Inside a mains power supply, a small auxiliary converter runs the fan and the controllers. This is its isolating transformer.

- Fed from a 390 V DC bus.
- Output 1, isolated from mains: 12 V for a 14 W fan and a control board.
- Output 2, on the mains side: 14 V, 150 mA.
- Reinforced insulation between the mains side and output 1: at least 6.4 mm over surfaces.
- Mounted on a 1.6 mm circuit board, mains circuits toward the front and output circuits toward the rear.
- Free space: 25 mm wide, 29 mm front to rear, 30 mm high. A larger transformer and two heat sinks surround it.
- Yearly need: 100,000.

About 17 W in a flyback converter is work for a small ferrite core, so I buy a wound EF20. It is 20 × 20 mm on the board and 15 mm high, which leaves air on every side in the space given.

The pins follow the insulation. Four stand in the front row: two for the bus winding and two for the 14 V winding, which may share the mains side. The two for the isolated 12 V stand alone in the rear row. The rows are 16 mm apart; less one 0.8 mm pin that leaves 15.2 mm over the board, well above 6.4 mm. The insulation inside the winding has to be proved by the supplier's voltage test.

The front pins are at 5 mm pitch and the rear pair is 10 mm apart, so the part cannot be soldered in the wrong way round. Losses are about 1 W, and the passing air is enough for that.

The part in CadQuery (millimetres):

```python
"""Standby transformer."""

import cadquery as cq

LEAD_L = 3.1
d, pins = 0.8, [(2.5, -8), (7.5, -8), (-7.5, -8), (-2.5, -8), (5, 8), (-5, 8)]  # diameter, and the places of pins 1, 2, ...

width = 20
length = 20
height = 15

base = cq.Workplane("XY").box(width, length, 3, centered=(True, True, False))
core = (
    cq.Workplane("XY", origin=(0, 0, 3))
    .box(width, 2 * length / 3, height - 3, centered=(True, True, False))
)
winding = (
    cq.Workplane("XY", origin=(0, 0, height / 5))
    .circle((length - 2) / 2)
    .extrude(0.7 * height)
)
leads = (
    cq.Workplane("XY", origin=(0, 0, -LEAD_L))
    .pushPoints(pins)
    .circle(d / 2)
    .extrude(LEAD_L + 1)
)

result = base.union(core).union(winding).union(leads)
```
